- Clamps the split outer ring of a rotary table's bearing and keeps dirt out around the turning flange.
- All heights are from the bearing's top face.
- Bearing: outer ring 65 mm across; touch it only outside 57 mm diameter.
- Fixed ring around it: 65 mm bore up to 4 mm, then a recess 84.6 mm across up to 14 mm. Four M2.5 threads, 6 deep, in the recess floor on a 74 mm circle.
- Turning spindle: hub 51 mm across up to 8 mm, then a flange 65 mm across from 8 to 14.5 mm.
- The bearing must be gripped whatever the tolerances of its neighbours.
- In a crash the bearing tilts with 140 N m and lifts on one side.
- Indoors, wiped with a cloth; no rubbing seal, as friction spoils fine positioning.
- Quantity: 40 a year.

Gripping the bearing comes first. The cap's spigot reaches down to the outer ring while its flange stays 0.3 mm above the recess floor, so the screws always press on the bearing.

In a crash the outer ring lifts with 140/0.061 = 2.3 kN on one side. The worst of the four M2.5 screws then sees 2300/4 + 2300 x 30.5/(2 x 37) = 1.5 kN, against about 2 kN for A4-80.

Dirt is held off without contact. The bore follows the turning flange at 0.5 mm, both around it and beneath it, which makes a stepped labyrinth with no friction.

All these faces are round about one axis, so the cap is turned, and 303 needs no coating where it is wiped. It is 84 mm across and ends level with the fixed ring. The screw heads sit in counterbores 3 mm deep.

The part in CadQuery (millimetres):

```python
"""Bearing cap. Presses the bearing's split outer ring shut and forms the labyrinth round the flange.

z = 0 is the underside of the rotary table; the bearing's top face is at z = 74.5.
"""

import cadquery as cq

CLEAR = {2: 2.4, 2.5: 2.9, 3: 3.4, 4: 4.5, 5: 5.5, 6: 6.6}  # ISO 273
SINK = {2: 4.3, 2.5: 5, 3: 6, 4: 8, 5: 9.5, 6: 11}
LEAD_IN = 0.5
RING_TOP = 88.5
RING_SEAT = 85.5
RETAINER_R, RETAINER_BOLT_R, LABYRINTH = 42, 37, 0.5
FLANGE_R = 32.5
FLANGE_Z = 82.5
RETAINER_Z = 78.5
BEARING_OUT = 32.5
BEARING_H = 10
BEARING_Z = 64.5
RACE_R = 28.5
CAP_PROUD = 0.3


low, spigot, under = BEARING_Z + BEARING_H, BEARING_OUT - 0.05, RETAINER_Z + CAP_PROUD
cap = (
    cq.Workplane("XZ")
    .polyline([
        (RACE_R, low), (spigot - LEAD_IN, low), (spigot, low + LEAD_IN), (spigot, under), (RETAINER_R - LEAD_IN, under),
        (RETAINER_R, under + LEAD_IN), (RETAINER_R, RING_TOP), (FLANGE_R + LABYRINTH, RING_TOP),
        (FLANGE_R + LABYRINTH, FLANGE_Z - LABYRINTH), (RACE_R, FLANGE_Z - LABYRINTH),
    ])
    .close()
    .revolve(360, (0, 0, 0), (0, 1, 0))
    .faces(">Z")
    .workplane(origin=(0, 0, RING_TOP))
    .polarArray(RETAINER_BOLT_R, 45, 360, 4)
    .cboreHole(CLEAR[2.5], SINK[2.5], RING_TOP - RING_SEAT)
)

result = cap
```
